This housing carries a 5 g camera module on the pitch motor of a drone's gimbal and must balance about the pitch axis. The module is 14 mm square and 15 mm long, with a plug behind it 8 × 4 × 2.9 mm; it looks forward through a 9 mm window, 1 mm thick, and goes in from the side away from the motor, which a lid with two 1.7 mm tapping screws closes. The motor's rotor is 14 mm across with M1.6 threads 4.5 mm above and below the axis and a cable through its middle; 7 mm beyond the rotor's face a 10 mm wide bar runs back from a seat of 8.1 mm radius. The camera works from 45° up to 135° down and must never wind up its cable, nothing may pass 17 mm from the axis, and 120 are made a year.

Pockets from two sides, a hood and a finger in one small light part point to sintered PA12, dyed black. The shell is 23 × 17 mm, centred on the pitch axis for balance, and its farthest point, the hood, turns at 14 mm.

The module's room has 0.5 mm of play and walls of 1.25 mm above and below. Behind it a bay 5 mm high takes the plug and leaves solid corners for the lid's screws. The motor's wall is 2.8 mm thick behind a shallow recess that centres the rotor, and has sunk holes for its screws. A groove in its inner face leads the cable from the axis to the bay.

A curved finger, 2 mm thick, reaches 9 mm past the rotor's face. It clears the seat by 0.3 mm and meets the bar outside the working range, before the cable can wind a full turn.

The part in CadQuery (millimetres):

```python
"""Camera housing. The pitch axis runs along x through y = -9, z = 0, and the rotor's face lies at x = 2.5; the camera looks to -y, and z is up."""

import cadquery as cq

GM_D = 14
GM_BORE = 2.4
GM_SCREW = 4.5
GM_PILOT = 0.6
GM_GRIP = 1.2
CAM_Y = -9
YOKE_T = 2.8
YOKE_GROOVE = 1.8
FINGER_T, FINGER_R, FINGER_ARC, FINGER_ANGLE, FINGER_END = 2, 9.4, 44, 150, 11.5  # pitch stop, which meets the bar beyond the motor
PITCH_X = 2.5
CAM_W = 17.8
CAM_L = 23
CAM_H = 17
CAM_R = 2
CAM_WALL = 1.3
HOOD_D, HOOD_L, LENS_D, MODULE_W, MODULE_L, MODULE_PLAY = 11, 1.5, 8, 14, 15, 0.5
CAM_BAY_L = 4
CAM_BAY_H = 5
LID_SCREW_Y, LID_SCREW_Z = 8.4, 4.2
CLEAR = {1.6: 1.8, 1.7: 2, 2: 2.4, 2.2: 2.5, 2.5: 2.9, 3: 3.4}


def motor_mount(thick):
    """What a gimbal motor takes out of the piece that it stands on at z = 0: pilot, cable hole and two screws."""
    screws = [(0, GM_SCREW), (0, -GM_SCREW)]
    return (
        cq.Workplane("XY")
        .circle(GM_D / 2 + 0.15)
        .extrude(GM_PILOT + 1)
        .union(cq.Workplane("XY").circle(GM_BORE / 2 + 0.5).extrude(-thick))
        .union(cq.Workplane("XY").pushPoints(screws).circle(CLEAR[1.6] / 2).extrude(-thick))
        .union(cq.Workplane("XY", origin=(0, 0, -GM_GRIP)).pushPoints(screws).circle(1.7).extrude(-(thick - GM_GRIP)))
    )


PITCH_ROTOR = cq.Plane.named("YZ", origin=(PITCH_X, CAM_Y, 0))
LID_X = PITCH_X + GM_PILOT - CAM_W
LID_SCREWS = [(LID_SCREW_Y, s * LID_SCREW_Z) for s in (1, -1)]
CAM_FRONT, MODULE_X = CAM_Y - CAM_L / 2, PITCH_X - YOKE_T - MODULE_W / 2

housing = (
    cq.Workplane("YZ", origin=(LID_X, CAM_Y, 0))
    .rect(CAM_L, CAM_H)
    .extrude(CAM_W)
    .edges("|X")
    .fillet(CAM_R)
)

# hood and lens opening
front = cq.Workplane("XZ", origin=(MODULE_X, CAM_FRONT, 0))
housing = housing.union(front.circle(HOOD_D / 2).circle(LENS_D / 2 + 0.6).extrude(HOOD_L))
housing = housing.cut(front.circle(LENS_D / 2 - 0.5).extrude(-CAM_WALL))

# camera module, its bay and the cable groove
module = cq.Workplane("XY", origin=(LID_X, CAM_FRONT + CAM_WALL, 0)).box(
    PITCH_X - YOKE_T - LID_X, MODULE_L + MODULE_PLAY, MODULE_W + MODULE_PLAY, centered=(False, False, True)
)
bay = cq.Workplane("XY", origin=(LID_X, CAM_FRONT + CAM_WALL + MODULE_L, 0)).box(
    PITCH_X - YOKE_T - LID_X, CAM_BAY_L + MODULE_PLAY, CAM_BAY_H, centered=(False, False, True)
)
groove = cq.Workplane("XY", origin=(PITCH_X - GM_GRIP - YOKE_T, CAM_Y, 0)).box(
    YOKE_T, CAM_FRONT + CAM_WALL + MODULE_L + CAM_BAY_L - CAM_Y, YOKE_GROOVE, centered=(False, False, True)
)
housing = housing.cut(module).cut(bay).cut(groove)

housing = housing.cut(cq.Workplane(obj=motor_mount(YOKE_T).val().moved(cq.Location(PITCH_ROTOR))))

# pitch stop
finger = (
    cq.Workplane("XY", origin=(PITCH_X, CAM_Y, 0))
    .moveTo(0, FINGER_R - FINGER_T / 2)
    .rect(FINGER_END - PITCH_X, FINGER_T, centered=False)
    .revolve(FINGER_ARC, (0, 0, 0), (1, 0, 0))
    .rotate((0, CAM_Y, 0), (1, CAM_Y, 0), FINGER_ANGLE - FINGER_ARC / 2)
)
housing = housing.union(finger)

# lid screws
housing = housing.cut(
    cq.Workplane("YZ", origin=(LID_X, CAM_Y, 0)).pushPoints(LID_SCREWS).circle(1.3 / 2).extrude(5)
)

result = housing
```
